A prosthetic hand ends in a plate that joins its chassis to the wrist stud. The plate is also the visible ring at the wrist. Measure z along the wrist axis toward the hand, from the chassis face.

1. The stud has an M12 x 1.5 thread from z = -2.9 to 5. Its 25 mm flange seats at z = -6.
2. The fixed wrist cover turns past at z = -6.3, so nothing may stand out beyond z = -6.
3. The chassis offers a 16 mm centring bore, 5.3 mm deep, and M3 threads at (±9.5, ±7).
4. A plastic heel shell, 45 mm across here, is held from this side by M2 screws at (0, ±17).
5. A 5 kg load in the fingers bends the joint with 7 Nm.
6. Sweat and knocks; 20 a year.

Thread, centring spigot and seating face must run true to each other, which makes this a turned part. I use 7075, left bare; how it stands up to sweat is to be tested.

The disc is 45 mm across and 6 mm thick. That alone is too thin for a good M12 thread, so a spigot of 15.96 mm goes 5 mm into the chassis bore and carries the thread on: 7.9 mm in all. Behind the thread the bore opens to 12.4 mm, so the stud's flange can seat fully.

The 7 Nm act over screw rows 14 mm apart at worst: 500 N a row, 250 N a screw, which M3 takes easily. With only 0.3 mm to the turning cover, and the stud's flange lying partly over the M3 heads, all six screws are countersunk. The M3 sinks are 6.8 mm wide for heads of 6.72 mm. Both rims are chamfered by 1 mm, and a shallow groove runs round the edge.

CAD program (CadQuery, mm):

```python
"""Wrist plate."""

import cadquery as cq

LEAD_IN = 0.3

WRIST_SCREWS = [(x, y) for x in (-9.5, 9.5) for y in (-7, 7)]
SPIGOT_D, SPIGOT = 16, 5
PLATE_D = 45
PLATE_T = 6
PLATE_GROOVE = (-2.8, -2)
STUD_D = 12
STUD_Z = -2.9

SPIGOT_R = (SPIGOT_D - 0.04) / 2
PLATE_R = PLATE_D / 2
STUD_R = STUD_D / 2
RELIEF_R = STUD_R + 0.2

# Turned section as (radius, z), with its square outside corners chamfered
PLATE_SECTION = [
    (RELIEF_R, LEAD_IN - PLATE_T),
    (RELIEF_R + LEAD_IN, -PLATE_T),
    (PLATE_R - 1, -PLATE_T),
    (PLATE_R, 1 - PLATE_T),
    (PLATE_R, PLATE_GROOVE[0]),
    (PLATE_R - 0.5, PLATE_GROOVE[0]),
    (PLATE_R - 0.5, PLATE_GROOVE[1]),
    (PLATE_R, PLATE_GROOVE[1]),
    (PLATE_R, -1),
    (PLATE_R - 1, 0),
    (SPIGOT_R, 0),
    (SPIGOT_R, SPIGOT - LEAD_IN),
    (SPIGOT_R - LEAD_IN, SPIGOT),
    (STUD_R + LEAD_IN, SPIGOT),
    (STUD_R, SPIGOT - LEAD_IN),
    (STUD_R, STUD_Z),
    (RELIEF_R, STUD_Z),
]
HEEL_SCREWS = [(0, -17), (0, 17)]

plate = (
    cq.Workplane("XZ")
    .polyline(PLATE_SECTION)
    .close()
    .revolve(360, (0, 0, 0), (0, 1, 0))
)

# Screw holes, countersunk from the underside
plate = (
    plate.faces("<Z")
    .workplane(origin=(0, 0, -PLATE_T))
    .pushPoints(WRIST_SCREWS)
    .cskHole(3.4, 6.8, 90)
)
plate = (
    plate.faces("<Z")
    .workplane(origin=(0, 0, -PLATE_T))
    .pushPoints(HEEL_SCREWS)
    .cskHole(2.4, 4.5, 90)
)

result = plate
```
